At the front of a hand-held suction tool, this part carries the screwed-on nose and guides a 5 mm silicone hose of 3 mm bore into the two-part handle. With x in mm back from the end of the pipette-tip cone, the nose cap has an M12 x 1.25 thread that ends at 69.6 and clamps a hose connector against this part at x 62; the connector's 3.9 mm barb, with the hose on it, reaches in to 72. The handle's halves close on it in a 3 mm wall at x 70, with an opening 8.34 mm square standing on its corner, and in a round 8.34 mm seat at x 114, and leave room up to x 119.5. Fitting a tip may put 12 N sideways on the cone's end, the tool is steamed at 121 °C, and 3,000 are made yearly.

A sideways push on the nose tries to tilt it in the handle. The bush is therefore a 57 mm long tube held at two places 44 mm apart, each 0.06 mm larger than its opening, so the closing halves grip it. The square neck stops it turning when the nose cap is screwed, and a 12.2 mm collar behind the wall stops it being pulled out.

With 12 N at the cone's end, 73 mm ahead, the 8.4 mm tube sees at most 12 × 73 / 42 mm³ = 21 MPa. PP-GF30 bears that, and the steam.

The bore is 5.8 mm in the middle and about 6.3 mm at the front. There the hose swells over the barb to √(5² − 3² + 3.9²) = 5.6 mm and still clears the wall. At the rear it opens to a 7.2 mm funnel, which catches the hose as it is threaded.

It is injection moulded, split along its axis. A core pin from each end forms the bore, which is why it is narrowest in the middle.

The model, in OpenSCAD:

```openscad
// Nose bush.

$fn = 96;

FRONT = 70;
NOSE_THREAD = [12, 1.25];
SPIGOT_X = 62;
WAY_D = 5.8;
BUSH_D = 8.4;
BUSH_COLLAR = 12.2;
FRONT_WALL = 3;
BUSH_END = 119;

neck_r = 2.4;
collar = FRONT + FRONT_WALL + 0.1;
eps = 0.01;

module along_x(d, x0, x1) {
    translate([x0, 0, 0])
        rotate([0, 90, 0])
            cylinder(d = d, h = x1 - x0);
}

// The square by which the shells key the nose bush; it stands on a corner.
module bush_neck() {
    translate([FRONT - eps, 0, 0])
        rotate([90, 0, 90])
            linear_extrude(collar - FRONT + 2 * eps)
                rotate(45)
                    offset(r = neck_r)
                        square(BUSH_D - 2 * neck_r, center = true);
}

// narrowest in its middle; a funnel catches the hose as it is threaded
module bore() {
    r = WAY_D / 2;
    rotate([0, 90, 0])
        rotate_extrude()
            polygon([
                [0, SPIGOT_X - eps],
                [r + 0.27, SPIGOT_X - eps],
                [r + 0.27, SPIGOT_X],
                [r, (SPIGOT_X + BUSH_END) / 2],
                [r + 0.25, BUSH_END - 2],
                [BUSH_D / 2 - 0.6, BUSH_END],
                [BUSH_D / 2 - 0.6, BUSH_END + eps],
                [0, BUSH_END + eps]
            ]);
}

// M12 x 1.25 for the nose cap; two seats far apart hold it rigid, and it guides the hose
module bush() {
    difference() {
        union() {
            along_x(NOSE_THREAD[0], SPIGOT_X, FRONT);
            bush_neck();
            along_x(BUSH_COLLAR, collar, collar + 2);
            along_x(BUSH_D, collar, BUSH_END);
        }
        bore();
    }
}

bush();
```
